A push rod raises a sweeper's broom by turning a 20 mm bright steel shaft. It pulls with up to 750 N on a pair of 4 mm steel lever plates, 130 mm from the shaft's axis. This part joins the plates to the shaft and passes on the full 97.5 N m. The plates' inner faces are 21.6 mm apart, evenly about the part's middle, so that the rod's eye fits between them. The shaft is pushed in from the side of the chassis during assembly and must come out again for repair; it may be drilled. There is room for 50 mm along the shaft. Grit and water reach it from the road, and one machine uses one, so 150 a year.

Because the shaft must slide out again, the levers can't be welded to it. They are welded to a turned S235 sleeve, and one M6 bolt through sleeve and shaft carries the torque.

At the shaft's surface the bolt sees 97.5 N m / 20 mm = 4.9 kN in each of two planes. On the thread's stress area of 20.1 mm² that is 243 MPa, which an 8.8 bolt bears. The sleeve is 35 mm across, so its wall is 7.45 mm thick, and the bolt presses on it with about 79 MPa.

A length of 41 mm leaves 5.7 mm outside each lever for a fillet weld. The 6.1 mm cross hole sits in the middle, between the levers, where the bolt's head and nut have room. The bore is reamed to 20.1 mm, so the shaft slides in by hand.

CAD program (CadQuery, mm):

```python
"""Lever boss."""

import cadquery as cq

CROSS_HOLE = 6.1
PIVOT_D = 20
BOSS_D = 35
BOSS_LONG = 41


def sleeve(d, bore, long, edge=0.5):
    return (
        cq.Workplane("XY")
        .circle(d / 2)
        .circle(bore / 2)
        .extrude(long)
        .faces("|Z")
        .edges()
        .chamfer(edge)
    )


cross_hole = (
    cq.Workplane("YZ", origin=(0, 0, BOSS_LONG / 2))
    .circle(CROSS_HOLE / 2)
    .extrude(20, both=True)
)

boss = sleeve(BOSS_D, PIVOT_D + 0.1, BOSS_LONG).cut(cross_hole)

result = boss
```
